- Closes five heat pipes onto a copper plate and carries the brackets that press a processor cooler down.
- Datum: centre of the plate's contact face, z up.
- Plate: 70 (x) × 56 (y), top at z = 4.5, soldered.
- Pipes: 6 mm, along x, centred at z = 5 and y = 0, ±6.8, ±13.6; soldered, with 0.05 mm all round. Straight for x within ±20, then they bend upward within y = ±17.
- The pipes' upright legs, nearest at x = ±25, y = ±13, are already in place when the cover comes down from above.
- Brackets: seat at z = 12, four M3 screws at x = ±22, y = ±26, reaching 5 mm in. No solder may enter the threads.
- Room: x and y within ±40; beside the plate, nothing below z = 2.5.
- Every gram counts; the pipes carry the heat. 20,000 a year.

The pipes take the heat away, so the cover needs strength and low mass more than conductivity. Aluminium 6063-T6 weighs about 67 g here; copper would weigh over 220 g. It is sawn from extruded bar, milled, tapped and nickel plated for soldering.

In plan it is an H. The middle, 40 mm long, clamps the pipes where they are straight. Beyond it, openings 43 mm wide run out at both ends, so the cover passes down over the legs and clears the bends.

The grooves are 6.1 mm wide with upright sides and a round top, so they are cut from one side. Above them 3.95 mm of metal remains.

The four arms carry the M3 holes: 5.2 mm of thread in a hole 6.1 mm deep. That leaves a floor of 1.4 mm, which shuts solder out.

Lips along the two edges at y = ±36 reach down to z = 3, and each has a notch 9 mm wide.

CAD program (FreeCAD, mm):

```python
"""Base cover."""

import FreeCAD as App
import Part
from FreeCAD import Vector

plate_l = 70
plate_t = 4.5
cover_w, cover_top, lip_z, lip_y, edge_break = 72, 12, 3, 30, 0.4
saddle_l, window_w, window_r, notch_r, notch_lead = 40, 43, 4, 4.5, 1.5
bracket_thread, bracket_pitch, bracket_holes, thread_deep, core_deep = 3, 0.5, (44, 52), 5.2, 6.1  # M3 for the brackets' screws, blind so that no solder gets in
pipe_z = 5
seat_d = 6.1
middle_pipe, wide_pipe, narrow_pipe = (0, 35, 35, 0, 35), (6.8, 32, 48.5, 8, 34.5), (13.6, 51.5, 25, 13, 35.5)
pipes = (middle_pipe, wide_pipe, narrow_pipe)
grooves = sorted({s * p[0] for p in pipes for s in (1, -1)})

X, Y, Z = Vector(1, 0, 0), Vector(0, 1, 0), Vector(0, 0, 1)
cover_h = cover_top - lip_z


def arch(centre, radius, leg, across, up):
    """Face with a half-round end towards up and straight legs."""
    a = centre - across * radius
    b = centre + across * radius
    arc = Part.Arc(a, centre + up * radius, b).toShape()
    legs = Part.makePolygon([b, b - up * leg, a - up * leg, a])
    return Part.Face(Part.Wire([arc] + legs.Edges))


def drill(diameter, depth):
    """Holes for the brackets' screws, down from the top."""
    return [
        Part.makeCylinder(diameter / 2, depth, Vector(sx * bracket_holes[0] / 2, sy * bracket_holes[1] / 2, cover_top), -Z)
        for sx in (-1, 1)
        for sy in (-1, 1)
    ]


windows = []
window_l = 2 * (plate_l - saddle_l)
for x in (-saddle_l / 2 - window_l, saddle_l / 2):
    window = Part.makeBox(window_l, window_w, cover_h, Vector(x, -window_w / 2, lip_z))
    upright = [e for e in window.Edges if abs(e.tangentAt(e.FirstParameter).z) > 0.9]
    windows.append(window.makeFillet(window_r, upright))

seats = [
    arch(Vector(-plate_l / 2, y, pipe_z), seat_d / 2, 1.5 * seat_d, Y, Z).extrude(X * plate_l)
    for y in grooves
]

notches = [
    arch(Vector(0, s * (cover_w / 2 - notch_lead), lip_z), notch_r, 2 * notch_lead, X, Y * -s).extrude(Z * cover_h)
    for s in (-1, 1)
]

cover = Part.makeBox(plate_l, cover_w, cover_h, Vector(-plate_l / 2, -cover_w / 2, lip_z))
cover = cover.cut(windows).cut(notches)

mouths = [
    e for e in cover.Edges
    if abs(e.CenterOfMass.x) < 2 * notch_r and abs(e.CenterOfMass.y) > cover_w / 2 - 0.1
]
cover = cover.makeFillet(notch_lead - 0.5, mouths)

rim = [e for e in cover.Edges if e.BoundBox.ZMin > cover_top - 0.1]
cover = cover.makeChamfer(edge_break, rim)

cover = cover.cut(Part.makeBox(plate_l, 2 * lip_y, 2 * plate_t, Vector(-plate_l / 2, -lip_y, -plate_t)))
cover = cover.cut(seats)

cover = cover.cut(drill(bracket_thread, thread_deep))
cover = cover.cut(drill(bracket_thread - bracket_pitch, core_deep))

result = cover
Part.show(result)
```
